This beam ties two 40 x 80 slotted rails together, inner faces 190 apart, in the frame of a robot gripper. One M8 screw comes through each rail 20 above and one 20 below mid-height. The beam is as high as the rails, and a plate on top and small fittings below and on the inside are clamped to it.

The difficulty is underneath. Two 20 mm thick arms, 80 either side of the beam's middle, turn on a shaft 25 below its lower face. At the narrowest setting the shaft lies 11 inside the beam's outer face. As the arms open, their shoulders rise 19 above the lower face at the outer face, falling away inward. Their 13 mm screw heads rise 13, and reach 26 in. Arms are placed to within 1.7 mm sideways.

Eighty a year.

The same 40 x 80 profile as the rails matches their height and gives slots for the plate and fittings. It is sawn from 6063, faced to 190 and anodised. Its two cores, 40 apart, are tapped M8 for the rails' screws, so no brackets are needed.

The arms need room, but cutting the whole lower edge away would open the sawn ends. I mill a stepped pocket over each arm instead:

- 24 wide, 10 in and 17 deep for the shoulder, which then passes into the side slot above;
- 24 wide, 22 in and 14.7 deep, which clears the screw head by 1.6;
- 17 wide, 28 in and 6 deep for the head's inner side.

Arm and head have 2 mm on each side, against 1.7 of scatter. The pockets thin the metal round the lower core, so the threads run 38 deep, 11 mm past them into full section.

CAD program (CadQuery, mm):

```python
"""Cross member. Along x; +y is its outer face."""

import cadquery as cq

PROFILE_W, PROFILE_H, PROFILE_R = 40, 80, 3
GRID = 20  # middle of the section to the cores and the side slots
SLOT_MOUTH, SLOT_LIP, SLOT_WIDE, SLOT_STEP, SLOT_DEEP = 8.2, 4.5, 20, 7.5, 12.2
CORE_D, CORE_TAP = 6.8, 38  # the connector screws' thread runs on past the pockets, into the full section
PROFILE_SKIN, CORNER_VOID = 2.5, 5  # hollows of the profile
RAIL_Y = 115
RAIL_IN = RAIL_Y - PROFILE_W / 2
CROSS_L = 2 * RAIL_IN
POCKET_STEPS, POCKET_R = [(17, 28, 6), (24, 22, 14.7), (24, 10, 17)], 3.5  # wide, in from the outer face, deep
ARM_Y = 80
CORES = [(0, GRID), (0, -GRID)]


def profile(length):
    """The 40 x 80 section: six slots, two cores, a middle hollow and four corner hollows."""
    floor = SLOT_WIDE / 2 - (SLOT_DEEP - SLOT_STEP)
    half = [(SLOT_MOUTH / 2, 1), (SLOT_MOUTH / 2, -SLOT_LIP), (SLOT_WIDE / 2, -SLOT_LIP), (SLOT_WIDE / 2, -SLOT_STEP), (floor, -SLOT_DEEP)]
    slots = [((0, PROFILE_H / 2), 0), ((0, -PROFILE_H / 2), 180)] + [((side * PROFILE_W / 2, z), -90 * side) for side in (1, -1) for z in (GRID, -GRID)]
    wall, waist = PROFILE_W / 2 - PROFILE_SKIN, GRID - SLOT_WIDE / 2 - PROFILE_SKIN
    quarter = [(wall, waist), (SLOT_WIDE / 2, waist), (floor, SLOT_DEEP)]
    upper = quarter + [(-x, y) for x, y in reversed(quarter)]

    body = cq.Workplane("YZ").rect(PROFILE_W, PROFILE_H).extrude(length / 2, both=True)
    slot = (
        cq.Workplane("YZ")
        .polyline(half[::-1] + [(-x, y) for x, y in half])
        .close()
        .extrude(length / 2, both=True)
    )
    for (y, z), turn in slots:
        body = body.cut(slot.rotate((0, 0, 0), (1, 0, 0), turn).translate((0, y, z)))
    hollow = (
        cq.Workplane("YZ")
        .polyline(upper + [(-x, -y) for x, y in upper])
        .close()
        .extrude(length / 2, both=True)
    )
    voids = (
        cq.Workplane("YZ")
        .rarray(2 * wall - CORNER_VOID, PROFILE_H - 2 * PROFILE_SKIN - CORNER_VOID, 2, 2)
        .rect(CORNER_VOID, CORNER_VOID)
        .extrude(length / 2, both=True)
    )
    body = body.cut(hollow).cut(voids)

    def is_outer(edge):
        center = edge.Center()
        return abs(center.y) + abs(center.z) > (PROFILE_W + PROFILE_H) / 2 - 0.1

    body = body.edges("|X").filter(lambda e: not is_outer(e)).fillet(0.6)
    body = body.edges("|X").filter(is_outer).fillet(PROFILE_R)
    cores = cq.Workplane("YZ").pushPoints(CORES).circle(CORE_D / 2).extrude(length / 2, both=True)
    return body.cut(cores)


member = profile(CROSS_L)
for end in (1, -1):
    taps = (
        cq.Workplane("YZ", origin=(end * CROSS_L / 2, 0, 0))
        .pushPoints(CORES)
        .circle(8 / 2)  # M8
        .extrude(-end * CORE_TAP)
    )
    member = member.cut(taps)
for wide, reach, deep in POCKET_STEPS:
    pockets = (
        cq.Workplane("XY", origin=(0, 0, -PROFILE_H / 2))
        .pushPoints([(ARM_Y, PROFILE_W / 2), (-ARM_Y, PROFILE_W / 2)])
        .rect(wide, 2 * reach)
        .extrude(deep)
        .edges("|Z")
        .fillet(POCKET_R)
    )
    member = member.cut(pockets)

result = member
```
